- A work table that carries soldering fixtures back and forth under an iron; 1,200 a year.
- Below it, a saddle offers two flat lands, each from 57 to 85 mm off the centre line and 110 mm long in the direction of travel.
- Between the lands runs a fixed sheet cover, 106 mm wide, under the table's whole travel. Its top lies 2 mm below the lands.
- From the table's centre, the saddle has M5 threads at ±71 across and ±40 along, and two 6 mm dowels at ±71 across, 0 along, standing 3 mm proud.
- Fixtures screw on from above with M4 on a 25 mm grid. They locate on 6 mm pins on the same two centres as the dowels.
- Load: 5 kg of fixture and board, accelerated at 10 m/s².
- Nothing may stand above the top face.
- Room: 280 mm across, 180 mm along.
- Solder splashes and flux; wiped clean daily.

A fixture needs a flat face, threads and two locating holes, so this is a plain milled plate in 6061, 170 × 120 × 8 mm, anodised for wiping.

The thickness comes from the screws. Eight millimetres gives an M4 fixture screw two diameters of thread, and it sinks an M5 head 5.2 mm with 2.8 mm left under it. Stiffness follows easily: 50 N in the middle of the 114 mm gap between the lands bends the plate about 0.004 mm.

Twenty-five M4 threads cover the central 100 × 100 mm. They go right through, and all of them lie over the fixed cover, so a fixture's screws must reach no more than 8 mm below the top face: past 10 mm they strike the cover and can jam the table. The two locating holes go right through at 6.03 mm. The saddle's dowels fill the lower 3 mm and the fixture's pins enter the same holes from above, so fixture and saddle share one datum and no second pair of holes adds its error.

The part in build123d (millimetres):

```python
"""Table."""

from build123d import *

UP = (0, 0, 1)
CUT = Mode.SUBTRACT


def pair(half, middle=0):
    return middle - half, middle + half


def grid(xs, ys, zs):
    """All points with these coordinates; each is one number or several."""
    xs, ys, zs = (v if isinstance(v, (list, tuple)) else [v] for v in (xs, ys, zs))
    return [(x, y, z) for x in xs for y in ys for z in zs]


CLEAR = {3: 3.4, 4: 4.5, 5: 5.5, 6: 6.6, 8: 9}
COUNTERBORE = {3: 6.2, 4: 7.8, 5: 9.5, 6: 11}
PLATE = 8  # the table's thickness
DOWEL_FIT = 6.03
TABLE_W = 170
TABLE_L = 120
TABLE_SCREWS = (pair(71), pair(40))


def on(way, points):
    return Locations(*[Plane(p, z_dir=way) for p in points])


def holes(way, points, d, depth):
    """Holes into the face that looks this way."""
    with on(way, points):
        Cylinder(d / 2, depth, align=(Align.CENTER, Align.CENTER, Align.MAX), mode=CUT)


def counterbored(way, points, m, sink, depth):
    holes(way, points, CLEAR[m], depth)
    holes(way, points, COUNTERBORE[m], sink)


with BuildPart() as table:
    with BuildSketch():
        RectangleRounded(TABLE_W, TABLE_L, 3)
    extrude(amount=PLATE)
    counterbored(UP, grid(*TABLE_SCREWS, PLATE), 5, 5.2, PLATE)
    with GridLocations(25, 25, 5, 5):  # M4 grid for the fixture
        Hole(2)
    holes(UP, grid(TABLE_SCREWS[0], 0, PLATE), DOWEL_FIT, PLATE)  # for the saddle's dowels from below and the fixture's from above

result = table.part
```
